This fork passes the closing force from a tilting plate to one finger's drive rod; a gripper has three, so 180 are needed a year. It stands on a round flange 12 mm across, or at one place on a 10 mm washer, and is held from below on an upright axis, at two places by an M5 screw with a 6 mm shoulder, about which it turns by 60°, and at the third by a plain M5 screw. The rod end's ball centre lies 11.5 mm out from that axis and 6.5 mm above the flange. Its eye is 12 mm across and 4.5 mm wide, has its shank, 6.5 mm thick, upward, and may tilt 20° sideways. A pin with a 5 mm shoulder enters from one side, and a threaded bush, 4.52 mm outside, is pressed into the other. The rod pushes down with up to 280 N. A hub wall stands 14 mm inboard of the upright axis.

The slot comes first. A 4.5 mm eye of 12 mm diameter, tilted by 20°, reaches 4.2 mm to each side, so the slot is 10 mm wide. Its floor lies 7 mm behind the ball's centre and clears the eye by 1 mm.

The shank needs more room than the eye. At the cheeks' top, 6.5 mm above the ball's centre, a tilt of 20° takes it 6.5 × tan 20° + 3.25 / cos 20° = 5.8 mm to the side, where straight cheeks would give 5 mm and stop it at 14°. So the upper inner edge of each cheek has a bevel 3 mm deep at 30° to the cheek's face, straight through from the slot's floor to the nose, which gives 6.7 mm at the top. At the bevel's foot the shank reaches 4.7 mm, within the slot's 5 mm.

- Two cheeks of 3 mm make the fork 16 mm wide. At the slot's floor they bend with 280 N × 7 mm on the modulus of 135 mm³ that the bevels leave, only 15 MPa.
- One cheek is bored 5 mm for the pin's shoulder and the other 4.5 mm for the pressed bush. Both are cut in line in one set-up.
- The heel reaches 7 mm behind the upright axis. Its corners swing at 10.6 mm and miss the hub.
- A 6 mm seat, 1.9 mm deep, centres the shouldered screw; the M5 thread follows above it.

It is milled from 7075, whose strength suits the small M5 thread.

The part in CadQuery (millimetres):

```python
"""Clevis. Turns on the floating plate about y."""

import math
import cadquery as cq

EDGE = 0.3
CLEVIS_BUSH = (6, 8, 8, 12, 1)  # bore, outside, length, flange, flange thickness
CLEVIS_W, CLEVIS_H, CLEVIS_HEEL, CLEVIS_REACH, CLEVIS_BEVEL = 16, 13, 7, 11.5, 5
CLEVIS_SLOT = 10
CLEVIS_SLOT_X = 4.5
CLEVIS_FLARE = (3, 30)  # bevel of the cheeks' upper inner edges, depth and angle to the cheek's face: the rod end's shank tilts 20 degrees
EYE_SHOULDER_D = 5
EYE_BUSH_D = 4.5
CLEVIS_SEAT = 1.9

eye = (CLEVIS_REACH, CLEVIS_H / 2)
clevis = (
    cq.Workplane("XY")
    .moveTo(-CLEVIS_HEEL, 0)
    .lineTo(CLEVIS_REACH, 0)
    .threePointArc((CLEVIS_REACH + CLEVIS_H / 2, CLEVIS_H / 2), (CLEVIS_REACH, CLEVIS_H))
    .lineTo(CLEVIS_BEVEL - CLEVIS_HEEL, CLEVIS_H)
    .lineTo(-CLEVIS_HEEL, CLEVIS_H - CLEVIS_BEVEL)
    .close()
    .extrude(CLEVIS_W / 2, both=True)
)

slot = (
    cq.Workplane("XY", origin=(CLEVIS_SLOT_X, 0, 0))
    .rect(CLEVIS_REACH + CLEVIS_H - CLEVIS_SLOT_X, CLEVIS_H, centered=False)
    .extrude(CLEVIS_SLOT / 2, both=True)
)

half, (depth, angle) = CLEVIS_SLOT / 2, CLEVIS_FLARE
spread = half + 2 * depth * math.tan(math.radians(angle))
flare = (
    cq.Workplane("YZ")
    .workplane(offset=CLEVIS_SLOT_X)  # the cut runs out as far over the cheeks' top as it goes under it
    .polyline([(CLEVIS_H - depth, -half), (CLEVIS_H - depth, half), (CLEVIS_H + depth, spread), (CLEVIS_H + depth, -spread)])
    .close()
    .extrude(CLEVIS_REACH + CLEVIS_H - CLEVIS_SLOT_X)
)
clevis = clevis.cut(slot).cut(flare)

bush_hole = cq.Workplane("XY").pushPoints([eye]).circle(EYE_BUSH_D / 2).extrude(CLEVIS_W, both=True)
shoulder_hole = cq.Workplane("XY").pushPoints([eye]).circle(EYE_SHOULDER_D / 2).extrude(-CLEVIS_W)
clevis = clevis.cut(bush_hole).cut(shoulder_hole)
clevis = clevis.faces("<Z").edges("%CIRCLE").edges(cq.selectors.RadiusNthSelector(0)).chamfer(EDGE)

result = (
    clevis.copyWorkplane(cq.Workplane("XZ"))
    .pushPoints([(0, 0)])
    .cboreHole(5, CLEVIS_BUSH[0], CLEVIS_SEAT)
)
```
